This part pushes a dental articulator's joint home and, when locked, keeps it there while the shaft can still turn. It slides in a blind-ended bore behind the shaft. Measure in millimetres along the bore from the shaft's centre at home.

- Shaft: 5.96 across; it backs up by 6 in use.
- Bore: 5.00 reamed, from 11 to a plug at 30.
- Return spring: 4.7 outside, between part and plug; it needs at least 7 of length when squeezed.
- Lock screw: M5, square to the bore at 13.8, with a flat 3.0 point. It presses with up to 500 N and is backed off 1.2 to unlock.
- Locked, the shaft must not retreat more than 0.2 under 225 N.
- Marks left by the screw must not make the part stick.

8,000 are needed a year.

I turn it from free-cutting brass C360, which slides well in a metal bore, to 4.96 mm across. At 13.7 mm long its rear end stands at 16.7 mm at home, which leaves the spring 7.3 mm at full travel.

Clamping on a plain rod would hold 2 × 0.15 × 500 = 150 N by friction, short of 225 N, and would bruise the sliding surface. So the screw's point enters a waist 3.6 mm across and 3.4 mm wide. Its front shoulder stands 0.1 mm from the point: if friction gives way, the plunger moves that far and meets solid metal. Any marks lie 0.68 mm below the sliding surface, and backing the screw off 1.2 mm clears it.

The end that meets the shaft is rounded by 1.8 mm, so no sharp edge rides on it as the shaft turns and skews.

The part in CadQuery (millimetres):

```python
"""Plunger. Its rounded end is on z = 0, which at home lies 2.98 mm from the shaft's centre; z runs along the bore, away from the shaft."""

import cadquery as cq

FIT = 0.04
LOCK_U = 13.8
PLUNGER_D, PLUNGER_LENGTH = 5, 13.7
WAIST_D, WAIST_W, WAIST_PLAY = 3.6, 3.4, 0.1  # in centric the lock screw's point enters a waist of the plunger, clamps it there and bars its way
JOURNAL_D = 6
DOG_D = 3


def groove(z, width, d):
    """A square groove round the z axis, by its middle and its floor's diameter."""
    return (
        cq.Workplane("XY", origin=(0, 0, z - width / 2))
        .circle(d)
        .circle(d / 2)
        .extrude(width)
    )


def plunger_blank():
    return (
        cq.Workplane("XY")
        .circle((PLUNGER_D - FIT) / 2)
        .extrude(PLUNGER_LENGTH)
        .faces("<Z")
        .edges()
        .fillet(1.8)
    )


PLUNGER_U = (JOURNAL_D - FIT) / 2
WAIST_Z = LOCK_U - DOG_D / 2 - WAIST_PLAY - PLUNGER_U

result = plunger_blank().cut(groove(WAIST_Z + WAIST_W / 2, WAIST_W, WAIST_D))
```
